- Carries an anticlockwise drone propeller and locks it by hand into a socket on the motor.
- Datum: the motor's top face, z = 0, on the axis.
- Socket: 9 mm high, bore 16.1; three entries 3.44 wide reaching radius 12.32; a track up to z = 5; pockets up to z = 6, where the lugs rest.
- The clockwise motor's socket has entries 5.24 wide reaching radius 11.12. This hub must not fit it.
- In the middle: a spring 7 mm outside, lifting with about 9 N, on a shaft head 5.9 across that ends at z = 3.2.
- Propeller: 4 mm centre hole, two M2.5 screws 12 apart. They reach 4.8 mm into the hub.
- 0.39 N·m and 20 N of thrust, in salt water.
- Yearly need: 8,000.

Three lugs, 3.2 mm wide and reaching radius 12.2, pass their own entries with 0.12 mm of play. They are 1 mm too long for the other socket.

The lugs are 2.5 mm high, from z = 3.5 to 6. To leave the pockets the hub must go down 1 mm, so the flange's underside is at 10.3: 1.3 above the socket when locked, and still 0.3 clear when pressed.

The neck is 15.98 mm and guides in the 16.1 bore. A blind hole of 7.5 takes the spring, up to z = 10.5. The M2.5 threads pass between this hole and the neck's outside, with 1 mm of metal inside and 0.7 outside. A 26 mm flange carries the propeller, and a 3.94 mm pilot centres it.

The hub is turned from aluminium bar with a collar, from which the lugs are milled, so they run true with the neck. Anodising protects it from salt.

CAD program (OpenSCAD, mm):

```openscad
// Propeller hub CCW.

$fn = 96;

ADAPTER_BORE = 16.1;
LUG = [10.6, 3.2];  // radius and width
LUG_ROOT = 0.8;
DETENT_H = 6;
LOCK_PLAY = 0.12;
HUB_D = 26;
HUB_BOTTOM = 3.5;
HUB_FLANGE = 10.3;
HUB_TOP = 13;
SPRING_D = 7;
SPRING_SEAT = 10.5;
PROP_PILOT = 4;
PROP_HOLES = [[-6, 0], [6, 0]];

neck = (ADAPTER_BORE - LOCK_PLAY) / 2;
r = HUB_D / 2;
pilot = PROP_PILOT / 2 - 0.03;
eps = 0.01;

// A circle with three round-ended lobes: the neck and its lugs.
module lobed() {
    offset(r = -LUG_ROOT) offset(delta = LUG_ROOT) {
        circle(neck);
        for (angle = [0, 120, 240])
            rotate(angle) hull() {
                circle(d = LUG[1]);
                translate([LUG[0], 0]) circle(d = LUG[1]);
            }
    }
}

difference() {
    union() {
        rotate_extrude()
            polygon([
                [0, HUB_BOTTOM], [neck, HUB_BOTTOM], [neck, HUB_FLANGE],
                [r, HUB_FLANGE], [r, HUB_TOP - 0.3], [r - 0.3, HUB_TOP],
                [pilot, HUB_TOP], [pilot, HUB_TOP + 1.7],
                [pilot - 0.3, HUB_TOP + 2], [0, HUB_TOP + 2]
            ]);
        translate([0, 0, HUB_BOTTOM])
            linear_extrude(DETENT_H - HUB_BOTTOM) lobed();
    }
    translate([0, 0, HUB_BOTTOM - eps])
        cylinder(d = SPRING_D + 0.5, h = SPRING_SEAT - HUB_BOTTOM + eps);
    for (p = PROP_HOLES)
        translate([p[0], p[1], HUB_BOTTOM - eps])
            cylinder(d = 2.5, h = HUB_TOP - HUB_BOTTOM + 2 * eps);
}
```
